At the top of each leg of a U-shaped yoke, a bearing housing must bolt on and come off again for service. The leg is a welded box, 220 x 400 mm outside, with walls up to 12.7 mm thick. Counting from the leg's middle, x outward and y along the 400 mm side, the housing brings six M12 screws at x = -70, 0 and 70, y = ±172, which reach 20 mm below the joint, and two 10 mm dowels at x = -95, y = ±175. Cables with their plugs pass down the middle. A brake and an end stop together put up to 2.5 kN m about the x axis on the joint. Two legs per machine make six parts a year, indoors.

The screws come from above into a closed box, so the threads belong in this plate. It is S235, plasma cut to the leg's 220 x 400 mm outline and welded on. Only then is its mating face milled and ground, because welding would pull a finished face out of flat. The finished thickness of 25 mm takes the screws' 20 mm of thread.

The moment loads one row of screws with 2,500 / 0.344 = 7.3 kN, or 2.4 kN a screw, which is little for an M12.

A window of 120 x 160 mm with 40 mm corners passes the cables and plugs; it sits 8 mm outward of the middle. The dowel holes are reamed after welding too, so that they stay true to the face.

The model, in FreeCAD:

```python
"""Fork flange."""

import FreeCAD as App
import Part
from FreeCAD import Vector

G25 = 25
LEAD_IN = 0.5
FORK_X = (650, 870)
FORK_D = 400
FORK_SCREWS = [(x, s * 172) for x in (-70, 0, 70) for s in (1, -1)]
FORK_DOWELS = [(-95, 175), (-95, -175)]


def holes(d, points, deep=400):
    """Plain holes, or tapped ones at their major diameter, so deep to both sides of a plane."""
    return [Part.makeCylinder(d / 2, 2 * deep, Vector(x, y, -deep)) for x, y in points]


def reamed(d, depth, points, z):
    """H7 dowel holes with a lead-in, from a face."""
    bore = Part.makeCylinder(d / 2, depth - LEAD_IN, Vector(0, 0, -depth))
    lead_in = Part.makeCone(d / 2, d / 2 + LEAD_IN, LEAD_IN, Vector(0, 0, -LEAD_IN))
    tool = bore.fuse(lead_in)
    return [tool.translated(Vector(x, y, z)) for x, y in points]


screw_hole = 12

width = FORK_X[1] - FORK_X[0]
flange = Part.makeBox(width, FORK_D, G25, Vector(-width / 2, -FORK_D / 2, -G25 / 2))

window = Part.makeBox(120, 160, G25, Vector(8 - 60, -80, -G25 / 2))
corners = [e for e in window.Edges if e.BoundBox.ZLength > G25 / 2]
window = window.makeFillet(40, corners)

flange = flange.cut(window)
flange = flange.cut(holes(screw_hole, FORK_SCREWS))
flange = flange.cut(reamed(10, G25, FORK_DOWELS, G25 / 2))

result = flange.removeSplitter()
Part.show(result)
```
